This part ties a ball nut to the plate that it drives in a CNC router. Two axes use it, so 120 are needed a year. Datum: the screw's axis.

- Nut: body 28 mm, flange 48 mm across with 40 mm flats, held by four M5 on a 38 mm circle at 45°.
- Driven plate: flat face 21 mm from the axis, with two M6 screws 42 mm apart across the axis.
- Thrust: 2,770 N either way when the motor stalls.
- On one axis it also carries the end stops: two M6 screw heads 42 mm apart, on the side away from the driven plate. A sliding plate passes there, 21 mm from the axis.
- An inductive switch passes beside it, with its face 29.5 mm from the axis, and needs a 1.5 mm gap.
- Guide rods of 12 mm stand 43 mm to each side.

A small block with a close bore and a flat seat at a set distance suits milling from bar, and 6061-T6 holds the threads. It is 56 mm wide, which gives the switch its 1.5 mm gap, and 40 mm high, which leaves 2 mm to the sliding plate.

Length is 20 mm. Stall thrust acts 21 mm from the seat and tips the block with 58 N·m. About an edge 10 mm from the screws, that adds 58/0.010/2 = 2.9 kN to each M6, which their preload can carry.

The bore is 28.02 mm with a 0.5 mm lead-in, so the nut's body centres itself. The four M5 threads go right through. The M6 threads are 14 mm deep from both sides, and their drill points stop 3 mm apart. Both axes get the stop threads, so that one part serves.

The model, in CadQuery:

```python
"""Nut housing."""

import math
import cadquery as cq

PITCH = {3: 0.5, 4: 0.7, 5: 0.8, 6: 1, 8: 1.25}  # metric coarse threads
TAP_DRILL = {3: 2.5, 4: 3.3, 5: 4.2, 6: 5, 8: 6.8}
DRILL_POINT = 0.3  # of the diameter, at 118 degrees
LEAD_IN = 0.5
NUT_D = 28
NUT_PCD = 38
NUT_BOLT = NUT_PCD / 2 * math.sqrt(0.5)
HOUSING_W, HOUSING_H, HOUSING_L, HOUSING_CENTRE, HOUSING_PITCH = 56, 40, 20, 21, 42
HOUSING_THREAD = 14


def tapped_hole(m, depth):
    """A blind thread under y = 0, drilled three pitches deeper."""
    core, floor = TAP_DRILL[m], depth + 3 * PITCH[m]
    return (
        cq.Workplane("XY")
        .polyline([(0, 0), (0, -floor - DRILL_POINT * core), (core / 2, -floor), (core / 2, -depth), (m / 2, -depth), (m / 2, 0)])
        .close()
        .revolve(360, (0, 0, 0), (0, 1, 0))
    )


HOUSING_BOLTS = [(x, HOUSING_CENTRE, HOUSING_L / 2) for x in (-HOUSING_PITCH / 2, HOUSING_PITCH / 2)]
HOUSING_STOPS = [(x, y - HOUSING_H, z) for x, y, z in HOUSING_BOLTS]  # on one of the two axes, two screw heads here are the stops
NUT_SEAT = NUT_D + 0.02

housing = (
    cq.Workplane("XY")
    .box(HOUSING_W, HOUSING_H, HOUSING_L, centered=(True, False, False))
    .translate((0, HOUSING_CENTRE - HOUSING_H, 0))
    .faces(">Z").workplane(origin=(0, 0, 0))
    .hole(NUT_SEAT)
    .faces("<Z").edges("%CIRCLE").chamfer(LEAD_IN)
    .faces(">Z").workplane(origin=(0, 0, 0))
    .rarray(2 * NUT_BOLT, 2 * NUT_BOLT, 2, 2)
    .hole(5)
)

bolt = tapped_hole(6, HOUSING_THREAD)
for p in HOUSING_BOLTS:
    housing = housing.cut(bolt.translate(p))
for p in HOUSING_STOPS:
    housing = housing.cut(bolt.mirror("XZ").translate(p))

result = housing
```
